Close the top of the torch lifter's housing against cutting dust, and give its sheet cover something to screw to.

The housing is an upright back plate, 8 mm thick, with a U-shaped cover in front. Inside, the cover is 89 mm wide and leaves 76.5 mm of depth. The back plate has two countersunk M5 holes, 36 mm to each side of centre, whose screws reach 8 mm into your part. The cover has one 4.5 mm hole in each side, 48 mm in front of the back plate, at the same height as those screws.

A motor 35.2 mm in diameter stands up through the top, its axis 23 mm in front of the back plate and 22 mm left of centre. It is held lower down and mustn't be loaded here. Two 3 mm leads pass up the back plate, 20 and 25 mm right of centre. One per lifter, 60 a year.

Nothing heavy rests on this plate; it has to fit, close and hold threads. I mill it from 6061, 88.6 x 76 and 10 thick, which is enough for M5 and M4 threads in the edges. A width of 89 would be the cover's own inside width, and leave no room for its paint or for the bender's tolerance; 88.6 leaves 0.2 on each side. The back plate and the lifter's three lower plates stand in the same cover and are 89 wide too, so I ask their designers for the same 88.6.

The motor passes through a 37 mm hole, 0.9 mm clear all round, so the cap can't push it out of line. For the same reason the cap needs no dowels; the two M5 threads in its rear edge locate it well enough.

The hole leaves only 3.8 mm of metal toward the left side. The cover's M4 threads sit 48 mm forward, beyond the hole, where they can be 8 mm deep. The left M5 thread does run into the hole at its far end, but the screw stops just short of it.

A rounded notch 12 wide and 8 deep at the rear passes the leads. The front corners have a 3 mm radius to enter the cover's bends. The finish is black anodising.

The bare plate wouldn't keep the dust out: the notch is open round the leads, and there are gaps of 0.9 mm round the motor and 0.5 mm along the front. So I fit three pieces of soft silicone foam: a plug 13 x 9 and 10 thick in the notch, slit for the leads; a ring of 34 bore, 43 outside and 3 thick, stuck on top round the motor, which it grips by 0.6 all round but is too soft to load; and a strip 87 x 10 and 1 thick, stuck on the front edge and halfway round its corners, which the cover squeezes to 0.5 along the front. At the sides the M4 screws draw the cover in against the cap; ahead of them a slit of up to 0.2 mm remains, which the paint narrows.

The model, in build123d:

```python
"""Lifter cap. x = 0 is its middle; the rear edge, which meets the back plate, is at y = -62, the front lies toward -y, and the underside is z = 0."""

from build123d import *

PX = (1, 0, 0)
PY = (0, 1, 0)
NY = (0, -1, 0)
PZ = (0, 0, 1)
SIDES = (-1, 1)
PITCH = {2: 0.4, 3: 0.5, 4: 0.7, 5: 0.8, 6: 1.0, 8: 1.25, 10: 1.5, 12: 1.75}
BLOCK_H = 42
PLATE_T = 12
PLATE_FACE = -BLOCK_H - PLATE_T
LIFT_W = 92
LIFT_D = 86
LIFT_COVER_T = 1.5
LIFT_BACK_T = 8
LIFT_PLAY = 0.2  # on each side, for the cover's paint and bending tolerance
LIFT_IN = LIFT_W - 2 * (LIFT_COVER_T + LIFT_PLAY)
LIFT_BACK, LIFT_FRONT = PLATE_FACE - LIFT_BACK_T, PLATE_FACE - LIFT_D + 2
SEAT = (650, 45)
LIFT_CAP = (1000, 10)
LIFT_EDGE_HOLE_X, LIFT_COVER_HOLE_Y, LIFT_LEAD_X = 36, -110, 22
LIFT_PIN = 4
LIFT_PIN_X = (-24, 8)
LIFT_PIN_DEPTH = 7.5
SCREW_AT = (-22, -85)
LIFT_MOTOR_WAY = 37


def at(x=0, y=0, z=0, up=PZ, right=None):
    """A place whose z axis points along up, and whose x axis along right."""
    return Location(Plane((x, y, z), right or (PY if abs(up[0]) > 0.9 else PX), up))


def rod(d, starts, way, length, mode=Mode.ADD):
    with Locations(*[at(*start, up=way) for start in starts]):
        Cylinder(d / 2, length, align=(Align.CENTER, Align.CENTER, Align.MIN), mode=mode)


def holes(d, starts, way, depth):
    rod(d, starts, way, depth, Mode.SUBTRACT)


def through(d, points, thickness):
    """Holes through a plate that lies on z = 0."""
    holes(d, [(x, y, 0) for x, y in points], PZ, thickness)


def drilled(d, starts, way, depth):
    """Blind holes that end in the drill's point."""
    holes(d, starts, way, depth)
    with Locations(*[at(*(Vector(start) + Vector(way) * depth), up=way) for start in starts]):
        Cone(d / 2, 0, 0.3 * d, align=(Align.CENTER, Align.CENTER, Align.MIN), mode=Mode.SUBTRACT)


def tapped(m, starts, way, depth):
    """Blind threads; the core hole goes two pitches deeper."""
    holes(m, starts, way, depth)
    drilled(round(m - PITCH[m] + 0.01, 1), starts, way, depth + 2 * PITCH[m])


def outline(points, radius=0, plane=Plane.XY):
    """A polygon; a point's third number rounds that corner."""
    with BuildSketch() as sketch:
        with BuildLine():
            Polyline(*[p[:2] for p in points], close=True)
        make_face()
        for x, y, *r in points:
            if r := r[0] if r else radius:
                fillet(sketch.vertices().sort_by_distance((x, y, 0))[0], r)
    return plane * sketch.sketch


def lifter_plate(level, cover_holes=False):
    t = level[1]
    lead_way = [(LIFT_LEAD_X + 6, LIFT_BACK), (LIFT_LEAD_X + 6, LIFT_BACK - 8, 4.5), (LIFT_LEAD_X - 6, LIFT_BACK - 8, 4.5), (LIFT_LEAD_X - 6, LIFT_BACK)] if level != SEAT else []
    with BuildPart() as plate:
        extrude(outline([(-LIFT_IN / 2, LIFT_FRONT, 3), (LIFT_IN / 2, LIFT_FRONT, 3), (LIFT_IN / 2, LIFT_BACK), *lead_way, (-LIFT_IN / 2, LIFT_BACK)]), amount=t, dir=PZ)
        tapped(5, [(s * LIFT_EDGE_HOLE_X, LIFT_BACK, t / 2) for s in SIDES], NY, 10)
        if level != LIFT_CAP:
            drilled(LIFT_PIN - 0.2, [(x, LIFT_BACK, t / 2) for x in LIFT_PIN_X], NY, LIFT_PIN_DEPTH)
            holes(LIFT_PIN, [(x, LIFT_BACK, t / 2) for x in LIFT_PIN_X], NY, LIFT_PIN_DEPTH - 0.5)
        for s in SIDES if cover_holes else ():
            tapped(4, [(s * LIFT_IN / 2, LIFT_COVER_HOLE_Y, t / 2)], (-s, 0, 0), 8)
    return plate.part


with BuildPart() as plate:
    add(lifter_plate(LIFT_CAP, True))
    through(LIFT_MOTOR_WAY, [SCREW_AT], LIFT_CAP[1])

result = plate.part
```
